Close the back of a sealed camera head that works in sewage at 1 bar outside. Datum: the camera's axis in the head's flat rear face.
- Head: aluminium. Its rear face is 44 mm wide, 41 mm in the lower part, and runs from 20.5 mm below the axis to 17.3 mm above, where a fork juts out rearward.
- Opening: 30 mm wide, from 15 below to 12.5 above, corner radius 6.2.
- Loops of wire bulge 1.3 mm out of the opening and must not be pinched.
- When the lift is folded, a buffer on the crawler stands 5.2 mm behind the rear face, 15 mm below the axis. The cover must meet it after 0.2 mm and take about 0.2 kN.
- It is opened for repairs, with hand tools.
- Needed: 250 a year.

Water at 1 bar presses this cover onto its seat, so its screws mainly have to squeeze the seal. Four countersunk M2.5 screws near the corners do that. They stay clear of an O-ring groove, 2 mm wide and 1.15 mm deep, which follows the opening 1.9 mm outside its edge. A 1.5 mm cord is squeezed by 0.35 mm.

The plate is 3.5 mm thick and ends 17 mm above the axis, just under the fork. A 1 mm rim enters the opening and centres it. Inside the rim the plate is hollowed by 1.5 mm for the wires, which leaves 2 mm.

For the buffer a pad of 20 × 6 mm stands 1.5 mm proud, so its face lies 5.0 mm behind the head. It sits across the opening's lower edge, so part of the push goes straight into the head's wall.

It is milled from 6061-T6 plate, sealing face first, and anodised like any aluminium in sewage.

The part in OpenSCAD (millimetres):

```openscad
// Rear cover. The origin is the camera's axis in the head's rear face; Y points up and Z to the rear.

$fn = 96;
eps = 0.01;

NEAR = -1;
FAR = 1;
SIDES = [NEAR, FAR];
SCREW_CLEARANCE = 2.9;  // M2.5
FACE_GROOVE_W = 2;
FACE_GROOVE_DEEP = 1.15;
HOUSING_HALF = 22;
LOWER_HALF = 20.5;
WAIST_Z = 5.3;
WAIST_R = 5.5;
FOOT_R = 1.5;
CAVITY_HALF = 15;
CAVITY_Z = [-15, 12.5];
CAVITY_R = 6.2;
LID_T = 3.5;
LID_TOP = 17;
LID_CHAMFER = 0.5;
LID_SEAM = 0.3;
LID_PILOT = 1;
LID_RIM = 1.5;
LID_HOLLOW = 1.5;
LID_SEAL = 1.9;
LID_COUNTERSINK = 5.6;
PAD_AT = -15;  // folded, this pad lies 0.2 ahead of a buffer on the crawler's nose
PAD_SIZE = [20, 6];
PAD_T = 1.5;
PAD_R = 2;
LID_SCREWS = [for (side = SIDES, at = [[17, -17], [18.3, 13.5]]) [side * at[0], at[1]]];

function middle(span) = (span[0] + span[1]) / 2;

// A hole down from z = 0, with a lead-in.
module bore(d, depth, lead) {
    translate([0, 0, -depth - eps])
        cylinder(d = d, h = depth + 2 * eps);
    translate([0, 0, -lead])
        cylinder(r1 = d / 2, r2 = d / 2 + lead + eps, h = lead + eps);
}

module rounded_rectangle(size, r) {
    offset(r = r)
        square([size[0] - 2 * r, size[1] - 2 * r], center = true);
}

// A convex outline as a plate, chamfered at the seam and at the rear.
module chamfered_plate() {
    hull() {
        linear_extrude(LID_SEAM)
            offset(delta = -LID_SEAM) children();
        translate([0, 0, LID_SEAM])
            linear_extrude(LID_T - LID_SEAM - LID_CHAMFER) children();
        linear_extrude(LID_T)
            offset(delta = -LID_CHAMFER) children();
    }
}

// Head and rear cover as seen along the camera's axis: narrower below the waist.
module housing_plate() {
    waist = WAIST_Z - sqrt(pow(WAIST_R, 2) - pow(WAIST_R - HOUSING_HALF + LOWER_HALF, 2));

    // lower width, with rounded feet
    chamfered_plate()
        hull() {
            for (side = SIDES)
                translate([side * (LOWER_HALF - FOOT_R), FOOT_R - LOWER_HALF])
                    circle(FOOT_R);
            translate([-LOWER_HALF, 0])
                square([2 * LOWER_HALF, LID_TOP]);
        }

    // full width above the waist, with hollow flanks
    difference() {
        chamfered_plate()
            translate([-HOUSING_HALF, 0])
                square([2 * HOUSING_HALF, LID_TOP]);
        translate([-HOUSING_HALF - 1, -1, -1])
            cube([2 * HOUSING_HALF + 2, waist + 1, LID_T + 2]);
        for (side = SIDES)
            translate([side * (LOWER_HALF + WAIST_R), waist, 0])
                rotate_extrude()
                    polygon([
                        [0, -eps],
                        [WAIST_R + LID_SEAM + eps, -eps],
                        [WAIST_R, LID_SEAM],
                        [WAIST_R, LID_T - LID_CHAMFER],
                        [WAIST_R + LID_CHAMFER + eps, LID_T + eps],
                        [0, LID_T + eps]
                    ]);
    }
}

module cavity_outline(grow = 0) {
    translate([0, middle(CAVITY_Z)])
        rounded_rectangle([2 * (CAVITY_HALF + grow), CAVITY_Z[1] - CAVITY_Z[0] + 2 * grow], CAVITY_R + grow);
}

module pad_outline() {
    translate([0, PAD_AT])
        rounded_rectangle(PAD_SIZE, PAD_R);
}

module lid() {
    difference() {
        union() {
            housing_plate();
            translate([0, 0, LID_T - eps])
                linear_extrude(PAD_T + eps) pad_outline();
            translate([0, 0, -LID_PILOT])
                linear_extrude(LID_PILOT + eps) cavity_outline(-0.15);
        }

        // room for the leads
        translate([0, 0, -LID_PILOT - eps])
            linear_extrude(LID_PILOT + LID_HOLLOW + eps) cavity_outline(-LID_RIM);

        translate([0, 0, -eps])
            linear_extrude(FACE_GROOVE_DEEP + eps)
                difference() {
                    cavity_outline(LID_SEAL + FACE_GROOVE_W / 2);
                    cavity_outline(LID_SEAL - FACE_GROOVE_W / 2);
                }

        for (at = LID_SCREWS)
            translate([at[0], at[1], LID_T])
                bore(SCREW_CLEARANCE, LID_T, (LID_COUNTERSINK - SCREW_CLEARANCE) / 2);
    }
}

lid();
```
